Between the throwing wheels of a ball robot and its muzzle, something has to guide the ball. That is this piece.

Datum: the head's centre, z forward along the ball's path. Balls of 40 mm arrive from a 43 mm bore that ends at z = -24 and turns relative to you. The wheels are 55 mm across and 16 mm wide, with axes at z = 8, y = ±45.5. Their motor plates reach out to x = ±14. Balls leave at up to 15 m/s, not always quite straight.

In front, a muzzle ring with a 56.6 mm bore stands from z = 52 to 69. It has screw holes at x = ±43, and the screws come from behind through your piece. An infrared sender and receiver, which count the balls, need seats at z = 44, at (10, 34) and (-10, -34), for 2.2 mm screws. 4,000 a year.

The wheels need the ball's upper and lower side, so the guide can only touch it left and right. It is a tube with a slot 31 mm wide through it, which leaves two prongs. They stay 1.5 mm clear of the motor plates.

The prongs start at z = -22, 2 mm from the turning bore. Their inner radius there is 22.3 mm against the bore's 21.5 mm, so no edge faces the ball. It widens to 26 mm at z = 50, which gives a ball that leaves at a slight angle room to pass.

There a 2 mm flange closes the tube to a ring. Two ears carry the muzzle's screws at x = ±43, and two pads with 6 mm bosses carry the sensors at z = 44. A sleeve runs on into the muzzle ring and centres the two; at its root it is about 0.3 mm smaller than the ring's bore.

Moulded in ABS with walls of 2.5 mm at most, it parts at the flange: the slot and the prongs open straight to the rear, so no slide is needed.

CAD program (FreeCAD, mm):

```python
"""Barrel."""

import math
import FreeCAD as App
import Part
from FreeCAD import Vector

BORE = 43
FINE = 0.6
SMALL_PILOT, SMALL_CLEAR = 1.7, 2.5  # for 2.2 mm screws
MUZZLE_R, MUZZLE_BORE, MUZZLE_Z = 34.6, 28.3, 69
FACE_SEAT = 54
MUZZLE_SCREW_X = 43
POST_Z = -25
BEAM_Y, BEAM_Z, BEAM_X = 34, 44, 10


def tan(angle):
    return math.tan(math.radians(angle))


def stadium(length, width, height, at, angle=0):
    """A slot-shaped plate standing on the point at."""
    r = width / 2
    u = length / 2 - r
    wire = Part.Wire([
        Part.LineSegment(Vector(-u, -r, 0), Vector(u, -r, 0)).toShape(),
        Part.Arc(Vector(u, -r, 0), Vector(u + r, 0, 0), Vector(u, r, 0)).toShape(),
        Part.LineSegment(Vector(u, r, 0), Vector(-u, r, 0)).toShape(),
        Part.Arc(Vector(-u, r, 0), Vector(-u - r, 0, 0), Vector(-u, -r, 0)).toShape(),
    ])
    plate = Part.Face(wire).extrude(Vector(0, 0, height))
    plate.Placement = App.Placement(at, App.Rotation(Vector(0, 0, 1), angle))
    return plate


def peg(at, d, root, tip, draft=0):
    """A pin of diameter d at its tip, thicker by the draft toward its root."""
    length = abs(tip - root)
    base = Vector(at[0], at[1], root)
    way = Vector(0, 0, tip - root)
    if draft:
        return Part.makeCone(d / 2 + length * tan(draft), d / 2, length, base, way)
    return Part.makeCylinder(d / 2, length, base, way)


def pegs(spots, d, root, tip, draft=0):
    return [peg(at, d, root, tip, draft) for at in spots]


def both(u, v=0):
    return [(-u, v), (u, v)]


def muzzle_ears(z):
    return stadium(2 * MUZZLE_SCREW_X + 10, 10, 2, Vector(0, 0, z))


def barrel_bore():
    low, flange, top = POST_Z + 3, FACE_SEAT - 4, MUZZLE_Z - 1
    return [
        Part.makeCone(BORE / 2 + 0.8, MUZZLE_BORE - 2.3, flange - low, Vector(0, 0, low)),
        Part.makeCone(MUZZLE_BORE - 2.3, MUZZLE_BORE - 1.7, top - flange, Vector(0, 0, flange)),
    ]


def barrel_slot():
    """The gap between the prongs, wider toward their tips."""
    low, flange = POST_Z + 3, FACE_SEAT - 4
    top = 15.5
    bottom = top + (flange - low) * tan(FINE)
    profile = Part.makePolygon([
        Vector(-bottom, -40, low),
        Vector(bottom, -40, low),
        Vector(top, -40, flange),
        Vector(-top, -40, flange),
        Vector(-bottom, -40, low),
    ])
    return Part.Face(profile).extrude(Vector(0, 80, 0))


def beam_screws():
    return [(BEAM_X, BEAM_Y), (-BEAM_X, -BEAM_Y)]


def make_barrel():  # two prongs guide the ball between the wheels
    flange, low = FACE_SEAT - 4, POST_Z + 3
    prongs = Part.makeCone(BORE / 2 + 3.2, MUZZLE_BORE + 0.2, flange - low, Vector(0, 0, low)).cut(barrel_slot())
    solids = [muzzle_ears(flange), peg((0, 0), 2 * MUZZLE_R, flange, flange + 2)]
    solids += [stadium(16, 8, 2, Vector(x, y - math.copysign(4, y), flange), 90) for x, y in beam_screws()]
    solids.append(peg((0, 0), 2 * MUZZLE_BORE - 0.6, flange, MUZZLE_Z - 1, FINE))
    solids += pegs(beam_screws(), 5, flange, BEAM_Z, FINE)
    barrel = prongs.multiFuse(solids).removeSplitter()

    for bore in barrel_bore():
        barrel = barrel.cut(bore)
    for hole in pegs(both(MUZZLE_SCREW_X), SMALL_CLEAR, flange, flange + 2):
        barrel = barrel.cut(hole)
    for hole in pegs(beam_screws(), SMALL_PILOT, BEAM_Z, flange + 2):
        barrel = barrel.cut(hole)
    return barrel.removeSplitter()


result = make_barrel()
Part.show(result)
```
